Each hydraulic unit carries its identification on the front of its tank. Design the blank for it.

- It sits on a flat, powder-coated steel pad without holes, 88 x 66 mm with 3 mm corner radii. Datum: the middle of the pad.
- It must not reach over the pad's edge, even if it is put on 2 mm off centre.
- It is wiped with oily rags for years and must not rust where it is scratched.
- Nobody should cut a hand on its edge.
- There is no load.
- Required: 200 a year.

Rust at a scratch rules out plain painted steel, so I use 5052 aluminium. The pad backs the whole plate, so 1 mm is thick enough.

At 80 x 60 mm it leaves 4 mm of pad at each side and 3 mm above and below, more than the 2 mm it may be off centre. The corners repeat the pad's 3 mm radius. The blank is cut by laser and tumbled, which dulls its edges, and then painted blue. Glue holds it over its whole area, so there are no screw holes for oil to creep into.

The model, in FreeCAD:

```python
"""Nameplate."""

import FreeCAD as App
import Part
from FreeCAD import Vector

NAMEPLATE = (80, 60, 1)

size = NAMEPLATE
r = 3

plate = Part.makeBox(size[0], size[1], size[2], Vector(-size[0] / 2, -size[1] / 2, 0))
corners = [
    e for e in plate.Edges
    if abs(e.Vertexes[0].X - e.Vertexes[1].X) < 1e-6
    and abs(e.Vertexes[0].Y - e.Vertexes[1].Y) < 1e-6
]
plate = plate.makeFillet(r, corners)

result = plate
Part.show(result)
```
